One end of a riveted, rainproof box is closed by this wall, cut corners included. Datum: the box's centre on the ground; this end lies toward -y, z up, mm.
- Outer faces: end y-462, sides x±277, corners cut back 58. Height z10 to 335.
- The long walls, 1.5 thick, end at y-405. This wall laps behind them, with 4 mm rivets at y-393, z32 to 322 every 29. Their tops are folded in 22 at z335.
- Floor lip inside: 4 mm rivets at x±65/±195, z24.
- A deck with a gasket needs a seat 22 wide at z335 along end and corners, with M4 threads at (0, -448), (±98, -448), (±196, -448) and (±238.1, -423.1).
- Handle: M6 screws at x±60, z323, backed by a plate; 190 N upward.
- 100 a year.

I fold end, corners and laps from a single 1.5 mm 5052 sheet. Separate corner pieces would add a riveted seam at each corner, and each is a way in for rain. Four upright bends make the shape, and the laps run back to y = -380 mm, so they overlap the long walls by 25 mm.

Three rims, 22 mm wide, are then folded in at the top: one on the end and one on each corner. Their ends are mitred with 1.5 mm gaps, which widen to about 8 mm at the skin. Beside the rims' ends, six bend reliefs 1.5 mm wide cut through the skin to 3.75 mm below the gasket, and would let rain in. Gaps and reliefs must therefore be filled flush with sealant before the deck goes on; only then has the gasket a seat all round. A bead of sealant closes the laps too. The laps are cut 3.5 mm lower behind the corners, because the long walls' own rims pass over them there.

Seven clinch nuts in the rims take the deck's screws. The handle's screws pass through 6.6 mm holes close under the rim, where the fold keeps the sheet from bulging.

CAD program (build123d, mm):

```python
"""End wall."""

import math
from build123d import *

UP = (0, 0, 1)
RIGHT = (1, 0, 0)
REAR = (0, 1, 0)
FRONT = (0, -1, 0)
SIDES = (-1, 1)
CLEAR = {3: 3.4, 4: 4.5, 5: 5.5, 6: 6.6, 8: 9}  # ISO 273 medium
CLINCH_HOLE = {4: 5.4, 5: 6.4}  # self-clinching nuts
RIVET_HOLE = 4.1
T, BEND_R = 1.5, 1.5  # skin and its inner bend radius
HALF_W, HALF_L, CORNER = 277, 462, 58
FOOT_H = 10
WALL_TOP, RIM = 335, 22
RIM_END, MITRE, MITRE_GAP = 5, 22.5, 1.6  # the rim runs on round the corners, as a seat for the gasket
GASKET_GAP = 2
DECK_Z = WALL_TOP + GASKET_GAP
TOP = DECK_Z + T
LAP_Y, SEAM_Y, SEAM_Z, SEAM_PITCH, SEAM_RIVETS = 380, 393, 32, 29, 11
FLOOR_RIVET_Z = 24
HANDLE_Z = 323
HANDLE_HOLES = 120


def at(point, way=UP, x_way=None):
    """The place at a point with its z along a way."""
    return Location(Plane(origin=point, z_dir=way, x_dir=x_way))


def pattern(w, h):
    return [(x, y) for x in sorted({-w / 2, w / 2}) for y in sorted({-h / 2, h / 2})]


def spots(place, points, z=0):
    return [place * Pos(x, y, z) for x, y in points]


def both_sides(half):
    return half + [(-x, y) for x, y in half[::-1]]


ENDS = [Rot(0, 0, 0), Rot(0, 0, 180)]  # front and rear, or right and left
SEAM = [at((HALF_W, s * SEAM_Y, SEAM_Z + k * SEAM_PITCH), RIGHT) for s in SIDES for k in range(SEAM_RIVETS)]
END_SILL = [at((k * 130 - 195, -HALF_L, FLOOR_RIVET_Z), FRONT) for k in range(4)]
RIM_INSET = 14
DECK_SCREW_PITCH = 98
CHAMFER_WAYS = [Vector(s, -1, 0).normalized() for s in SIDES]
CHAMFER_MIDS = [Vector(s * (HALF_W - CORNER / 2), CORNER / 2 - HALF_L, WALL_TOP) for s in SIDES]
END_DECK_SCREWS = [Pos(k * DECK_SCREW_PITCH, RIM_INSET - HALF_L, TOP) for k in (-2, -1, 1, 2)] + [Pos(m - w * RIM_INSET + Vector(0, 0, TOP - WALL_TOP)) for m, w in zip(CHAMFER_MIDS, CHAMFER_WAYS)]
MIDDLE_DECK_SCREW = Pos(0, RIM_INSET - HALF_L, TOP)  # in the middle of the end's rim
END_HANDLE = at((0, -HALF_L, HANDLE_Z), FRONT, RIGHT)


def holes(places, d, depth=12):
    with Locations(*places):
        Cylinder(d / 2, 2 * depth, mode=Mode.SUBTRACT)


def fold(corner, outward, way, width, leg, relief=False, t=T, r=BEND_R, mitred=False):
    """A flange on the sheet that is being built. corner: middle of the outer edge; outward: along the sheet to that edge; way: where the flange points."""
    plane = Plane(origin=corner, x_dir=outward, z_dir=Vector(outward).cross(Vector(way)))
    out = r + t
    with Locations(Location(plane)):
        with Locations((-out, t / 2)):
            Box(out + 1, t + 0.2, width, align=(Align.MIN, Align.CENTER, Align.CENTER), mode=Mode.SUBTRACT)
        if relief:
            with Locations(*[(-out - t / 2, t / 2, s * (width + t) / 2) for s in SIDES]):
                Box(out + t, t + 0.2, t, align=(Align.MIN, Align.CENTER, Align.CENTER), mode=Mode.SUBTRACT)
    with BuildSketch(plane) as section:
        with BuildLine():
            CenterArc((-out, out), out, -90, 90)
            CenterArc((-out, out), r, -90, 90)
            Polyline((0, out), (0, leg), (-t, leg), (-t, out))
            Line((-out, 0), (-out, t))
        make_face()
    flange = extrude(section.sketch, width / 2, both=True, mode=Mode.PRIVATE)
    for s in SIDES if mitred else ():
        cut = Location(plane) * Pos(0, 0, s * (width / 2 + RIM_END - MITRE_GAP / 2)) * Rot(90 - s * (90 + MITRE), 0, 0)
        flange = split(flange, Plane(cut), Keep.BOTTOM, Mode.PRIVATE)
    add(flange)


def end_wall():
    x, y = HALF_W - 1.5 * T, HALF_L - T / 2
    cut = HALF_W + HALF_L - CORNER - T / math.sqrt(2)
    with BuildPart() as wall:
        with BuildSketch(Plane.XY.offset(FOOT_H)):
            with BuildLine():
                FilletPolyline(*both_sides([(cut - y, -y), (x, x - cut), (x, -LAP_Y)])[3:], *[(cut - y, -y), (x, x - cut), (x, -LAP_Y)], radius=BEND_R + T / 2)
            trace(line_width=T)
        extrude(amount=WALL_TOP - FOOT_H, dir=UP)
        with Locations(*[(s * x, CORNER + RIM_END - 1 - HALF_L, WALL_TOP) for s in SIDES]):
            Box(2 * T, RIM, 2 * (T + BEND_R) + 1, align=(Align.CENTER, Align.MIN, Align.CENTER), mode=Mode.SUBTRACT)  # the laps pass under the long walls' rims
        fold((0, -HALF_L, WALL_TOP), UP, REAR, 2 * (HALF_W - CORNER - RIM_END), RIM, relief=True, mitred=True)
        for middle, way in zip(CHAMFER_MIDS, CHAMFER_WAYS):
            fold(middle, UP, -way, CORNER * math.sqrt(2) - 2 * RIM_END, RIM, relief=True, mitred=True)
        holes([e * p for e in ENDS for p in SEAM] + END_SILL, RIVET_HOLE, 5)
        holes(spots(END_HANDLE, pattern(HANDLE_HOLES, 0)), CLEAR[6], 3)
        holes(END_DECK_SCREWS, CLINCH_HOLE[4], 6)
    return wall.part


with BuildPart() as wall:
    add(end_wall())
    holes([MIDDLE_DECK_SCREW], CLINCH_HOLE[4], 6)

result = wall.part
```
